Under the screen of a child's drawing board, this plate guides the eraser and closes the frame from below; 200,000 are needed a year. From the table (z = 0) and the screen's centre, the eraser slides left and right by 164 mm on a face at z = 11.5, steered and stopped by a foot 44 × 10 mm at y = −67.5 that reaches down to z = 2.5, with its knob at y = −81 and a 10 mm wide arm reaching back to y = 61. Screws 2.6 × 10 with 4.9 mm heads pull it to bosses at z = 14.2 at (±72, 69), (±98.5, −20) and (±98.5, −54), and at z = 11 at (±96.5, −77.5); round the six higher bosses the frame's sleeves, 5.9 mm wide inside and 8.1 mm outside, stand on it at z = 14; the frame's seat passes over it at z = 14.7, it must stay within 215 × 170 mm, and its front edge takes 70 N at the middle with the board held at its sides.

The 70 N on a front edge held only at its ends settles the shape. The plate is an ABS injection moulding with 1.8 mm walls, and its front uses the whole 11 mm down to the table as a beam. The groove's floor forms a lower flange, and eight cross ribs and two long ones stiffen the ledge.

The groove is 208 mm long, which is the foot's 44 mm plus the 164 mm stroke, so its ends are the stops. It is 10.4 mm wide, for 0.4 mm of play, and its floor lies 0.7 mm below the foot.

Rails and ribs 0.5 mm high carry the eraser at z = 11.5 on narrow lines. Six hollow towers rise to z = 14, where they bear on the frame's sleeves, 0.2 mm short of their bosses, and take the screw heads inside. A wall round three sides of the eraser's space ends at z = 14.6, where it props the frame's seat under load.

CAD program (FreeCAD, mm):

```python
"""Back plate."""

from math import radians, tan
import FreeCAD as App
import Part
from FreeCAD import Vector

WALL, RIB, DRAFT, RIB_DRAFT, INSIDE_R = 1.8, 1.2, 1, 0.6, 0.5
PLAY = 0.25
PIN_PLAY = 0.1
LEDGE_Z = 11
EDGE_R = 1.2
INNER_Z = 6  # the floor's ribs end here; the rim and the ledge's beam reach on down to the table
LEDGE = [(84, -91, 28), (100, -82.5, 0)]
PLATE = LEDGE + [(106, -74, 0), (106, -58, 10), (104, -20, 100), (97, 76, 22)]
RAILS, RAIL_H, PIP_D = [(-77, 180), (-81.5, 187)], 0.5, 3  # y and length of each rail
FLOOR_RIBS_Y, LEDGE_RIBS_Y, PLATE_RIB = (-50, -25, 0, 25, 50), (-84.5, -79), 1.4
CROSS_RIBS, CROSS_PITCH = 8, 26
LEDGE_SCREWS = [(side * 96.5, -77.5) for side in (-1, 1)]  # hold the ledge's ends to the body's front corners
WINDOW_W = 164
SCREWS = [(side * x, y) for x, y in [(72, 69), (98.5, -20), (98.5, -54)] for side in (-1, 1)]
HEAD_D = 4.9
CLEAR_D = 3.1
HEAD_ROOM = 5.5
BOSS_Z = 14
SCREW_SEATS = [(x, y, z - WALL) for places, z in ((SCREWS, BOSS_Z), (LEDGE_SCREWS, LEDGE_Z)) for x, y in places]
STROKE = WINDOW_W
SLIDER_Z = LEDGE_Z + RAIL_H
ARM_W = 10
NECK_T = 3
TOE_L = 4
LIFT = 0.2
FOOT_Y = -67.5
FOOT_L = 44
FOOT_W = 10
GUIDE_PLAY = 0.4
WELL_W, WELL_H = STROKE + ARM_W + 1, 116
SLOT_Z = SLIDER_Z + NECK_T + LIFT


def outline(corners, inset, z):
    """A symmetric wire at z from the corners of its right half with their radii, moved in by inset."""
    corners = corners + [(-x, y, r) for x, y, r in reversed(corners)]
    points = [Vector(x, y, z) for x, y, r in corners]
    normals = []  # inward normal of the side that ends at each corner
    for i, point in enumerate(points):
        side = point - points[i - 1]
        normals.append(Vector(-side.y, side.x, 0).normalize())
    bends = []
    for i, (x, y, r) in enumerate(corners):
        n1, n2 = normals[i], normals[(i + 1) % len(corners)]
        middle = (n1 + n2).normalize()
        inward = middle * (1 / middle.dot(n1))
        if r:
            centre = points[i] + inward * r
            bends.append([centre - n * (r - inset) for n in (n1, middle, n2)])
        else:
            bends.append([points[i] + inward * inset])
    edges = []
    for i, bend in enumerate(bends):
        if len(bend) == 3:
            edges.append(Part.Arc(*bend).toShape())
        edges.append(Part.LineSegment(bend[-1], bends[(i + 1) % len(bends)][0]).toShape())
    return Part.Wire(edges)


def block(length, width, height, at, draft=DRAFT):
    """A drafted block, centred on at, where it has its size; it narrows along height, which may be negative."""
    sections = []
    for h in (0, height):
        x = length / 2 - abs(h) * tan(radians(draft))
        y = width / 2 - abs(h) * tan(radians(draft))
        corners = [Vector(*at) + Vector(i * x, j * y, h) for i, j in ((-1, -1), (1, -1), (1, 1), (-1, 1))]
        sections.append(Part.makePolygon(corners + corners[:1]))
    return Part.makeLoft(sections, True, True)


def peg(radius, height, at):
    """A drafted round peg that narrows upward."""
    return Part.makeCone(radius, radius - height * tan(radians(DRAFT)), height, Vector(*at))


def rib(length, width, z, at):
    """A rib from z up to the ledge's top; it has its size at z and widens upward."""
    height = LEDGE_Z - z
    grow = 2 * height * tan(radians(RIB_DRAFT))
    return block(length + grow, width + grow, -height, (at[0], at[1], LEDGE_Z), RIB_DRAFT)


def plate_hull(t):
    """The back plate as a solid, with all its faces moved in by t."""
    height = LEDGE_Z - t
    solid = Part.makeLoft(
        [outline(PLATE, t, 0), outline(PLATE, t + height * tan(radians(DRAFT)), height)], True, True
    )
    top = max(solid.Faces, key=lambda face: face.CenterOfMass.z)
    solid = solid.makeFillet(INSIDE_R if t else EDGE_R, top.Edges)
    # screw towers, and the guide groove, whose ends stop the slider and whose floor is the beam's lower flange
    towers = [peg(HEAD_D / 2 + PLAY + WALL - t, BOSS_Z - t, (x, y, 0)) for x, y in SCREWS]
    groove = block(
        STROKE + FOOT_L + 2 * t,
        FOOT_W + GUIDE_PLAY + 2 * t,
        -(LEDGE_Z - WALL),
        (0, FOOT_Y + GUIDE_PLAY / 2, LEDGE_Z - t),
    )
    return solid.multiFuse(towers).cut(groove).removeSplitter()


ribs = [rib(2 * PLATE[2][0], PLATE_RIB, INNER_Z, (0, y)) for y in FLOOR_RIBS_Y]
span, front = (CROSS_RIBS - 1) * CROSS_PITCH, LEDGE[0][1]
ribs += [rib(span, RIB, 0, (0, y)) for y in LEDGE_RIBS_Y]
ribs += [
    rib(RIB, FOOT_Y - front, 0, (k * CROSS_PITCH - span / 2, (FOOT_Y + front) / 2)) for k in range(CROSS_RIBS)
]

# hollow it from the back, between the floor's ribs and a deep grid that makes a beam of the ledge
hollow = plate_hull(WALL)
for bar in ribs:
    hollow = hollow.cut(bar)
plate = plate_hull(0).cut(hollow)

# wall that shuts the well on three sides, and props the panel's seat under load
x, y = WELL_W / 2 + 0.5, WELL_H / 2 + TOE_L + 0.5
wall_h = SLOT_Z - PIN_PLAY - LEDGE_Z
wall = block(2 * (x + WALL), WALL, wall_h, (0, y + WALL / 2, LEDGE_Z))
for side in (-1, 1):
    wall = wall.fuse(
        block(
            WALL,
            y + WALL + WELL_H / 2,
            wall_h,
            (side * (x + WALL / 2), (y + WALL - WELL_H / 2) / 2, LEDGE_Z),
        )
    )
plate = plate.fuse(wall.removeSplitter())

# rails on the ledge, with a pip between them
slides = [(y, WELL_W + 2) for y in FLOOR_RIBS_Y]  # the arm slides on these
for y, length in RAILS + slides:
    plate = plate.fuse(Part.makeBox(length, RIB, RAIL_H, Vector(-length / 2, y - RIB / 2, LEDGE_Z)))
pip = Part.makeCone(
    PIP_D / 2, PIP_D / 2 - 0.3, RAIL_H - 0.2, Vector(0, (RAILS[0][0] + RAILS[1][0]) / 2, LEDGE_Z)
)
plate = plate.fuse(pip)

# screw holes, and room for the heads inside the towers
for x, y, z in SCREW_SEATS:
    plate = plate.cut(Part.makeCylinder(CLEAR_D / 2, 3 * WALL, Vector(x, y, z - 1.5 * WALL)))
for x, y in SCREWS:
    plate = plate.cut(peg(HEAD_ROOM / 2, BOSS_Z - LEDGE_Z, (x, y, LEDGE_Z - WALL)))

result = plate.removeSplitter()
Part.show(result)
```
